Water must not enter a robot's base from below. A flat, screwed plate closes the opening, and this gasket seals between the two.

- Base: round opening of 134 mm. Round it runs a rebate 143 across, 0.8 mm deep from the face on which the plate lands metal to metal.
- Plate: flat, 156 across, held by six M3 screws outside the rebate. It is thin, so the gasket should push on it only lightly.

The joint has to stand a metre of water for half an hour, and be opened now and then for the wiring. Nothing moves. Indoor use, 300 a year.

The plate lands on metal, so the rebate's depth sets the squeeze and I only choose what fills it. Solid rubber would need much more force and could bow a thin plate. Closed-cell foam seals with little force and soaks up no water.

From 1.2 mm sheet it is pressed to 0.8, a third of its thickness. That takes up small waves in the plate and the milled rebate.

The bore is 134, flush with the opening, so nothing hangs into the wiring room. The outside is 142.4, which leaves 0.3 mm all round in the rebate, so it drops in without buckling. The sealing band is 4.2 mm wide.

It is a plain flat ring, cut on the laser without a die, and cheap to renew when the base has been opened.

The part in build123d (millimetres):

```python
"""Floor gasket."""

import math
from build123d import *

PITCH = {2: 0.4, 3: 0.5, 4: 0.7, 5: 0.8, 6: 1.0, 8: 1.25, 10: 1.5}
Z = Vector(0, 0, 1)
GASKET_T = 1.2
BASE_ROOM = 134
FLOOR_REBATE = 143


def point(place, x=0, y=0, z=0):
    return (place * Pos(x, y, z)).position


def way(place, direction):
    return point(place, *direction) - place.position


def chamfered(profile):
    """A closed profile of (diameter, z) or (diameter, z, chamfer), as (radius, z) with the chamfers cut."""
    corners, out = [Vector(p[0] / 2, p[1]) for p in profile], []
    for k, (p, here) in enumerate(zip(profile, corners)):
        beside = (corners[k - 1], corners[(k + 1) % len(corners)])
        out += [here + (q - here).normalized() * p[2] for q in beside] if len(p) > 2 else [here]
    return [(v.X, v.Y) for v in out]


def turned(profile, at=Location(), mode=Mode.ADD):
    """Feature: the profile revolved about the z axis of at."""
    with BuildSketch(Plane.XZ) as section:
        Polygon(*chamfered(profile), align=None)
    revolve(section.sketch.moved(at), Axis(at.position, way(at, Z)), mode=mode)


def tube(bore, d, z0, z1):
    return [(bore, z0), (d, z0), (d, z1), (bore, z1)]


def raised(sketch, z0, z1, at=Location(), mode=Mode.ADD, taper=0):
    """Feature: a flat sketch extruded from z0 to z1 in the frame at."""
    extrude(sketch.moved(at * Pos(0, 0, z0)), z1 - z0, dir=way(at, Z), taper=taper, mode=mode)


def discs(points, d):
    with BuildSketch() as sketch:
        with Locations(*points):
            Circle(d / 2)
    return sketch.sketch


def pilot_drill(holes):
    """The drill before a tap or reamer, and how much deeper than that tool it goes in a blind hole."""
    return (holes.d - PITCH[holes.d], 2.5 * PITCH[holes.d]) if holes.kind == "tap" else (holes.d - 0.2, 0.5)


def drilled(patterns, at=Location(), mode=Mode.SUBTRACT):
    """Feature: patterns of holes along the z axis of at."""
    for holes in patterns:
        raised(discs(holes.points, holes.d), holes.start, holes.end, at, mode)
        if holes.blind:
            d, beyond = pilot_drill(holes)
            raised(discs(holes.points, d), holes.start, holes.end + math.copysign(beyond, holes.end - holes.start), at, mode)


profile = tube(BASE_ROOM, FLOOR_REBATE - 0.6, 0, GASKET_T)
holes = ()

with BuildPart() as piece:
    turned(profile)
    drilled(holes)

result = piece.part
```
